A gear shaft in a robot's wrist runs in two angular contact bearings, 17 × 40 × 12. Their outer rings sit against both sides of a fixed 6 mm shoulder with a 34 mm bore. A nut on the shaft pulls the inner rings toward each other.

Design what stands between the inner rings.
- It must carry up to 10 kN from the nut, so that this force doesn't go through the balls.
- The shaft is 17 mm. The inner rings' end faces reach out to about 24 mm.
- The length decides the bearings' preload and has to suit each housing's shoulder.
- It turns with the shaft, in grease.
- 2,000 a year.

A plain steel ring, turned from C45 bar, gives the nut's force a direct path from one inner ring to the other.

The outside is 22 mm. That stays on the inner rings' faces and clears the fixed shoulder by 6 mm all round, so nothing rubs. The 17.1 mm bore slides over the shaft with little room to sit off centre.

With 0.3 mm chamfers about 114 mm² of end face remains, so 10 kN presses with 88 MPa. C45 takes that without hardening.

The length is 6 mm, matched to the shoulder of the housing it goes into. If it were shorter the nut would load the balls, and if longer the bearings would run loose. The ring has no other feature, so matching only means facing one end.

The part in CadQuery (millimetres):

```python
"""Cross spacer."""

import cadquery as cq

CROSS_BEARING = (17, 40, 12)
J5_HUB_TOP = 82
J5_HUB_NOSE = 52
CROSS_SHOULDER = (J5_HUB_NOSE + CROSS_BEARING[2], J5_HUB_TOP - CROSS_BEARING[2])

# carries the nut's force past the balls; its length is matched to the hub's shoulder
result = (
    cq.Workplane("XY", origin=(0, 0, CROSS_SHOULDER[0]))
    .circle(22 / 2)
    .circle(17.1 / 2)
    .extrude(CROSS_SHOULDER[1] - CROSS_SHOULDER[0])
    .faces("|Z")
    .edges()
    .chamfer(0.3)
)
```
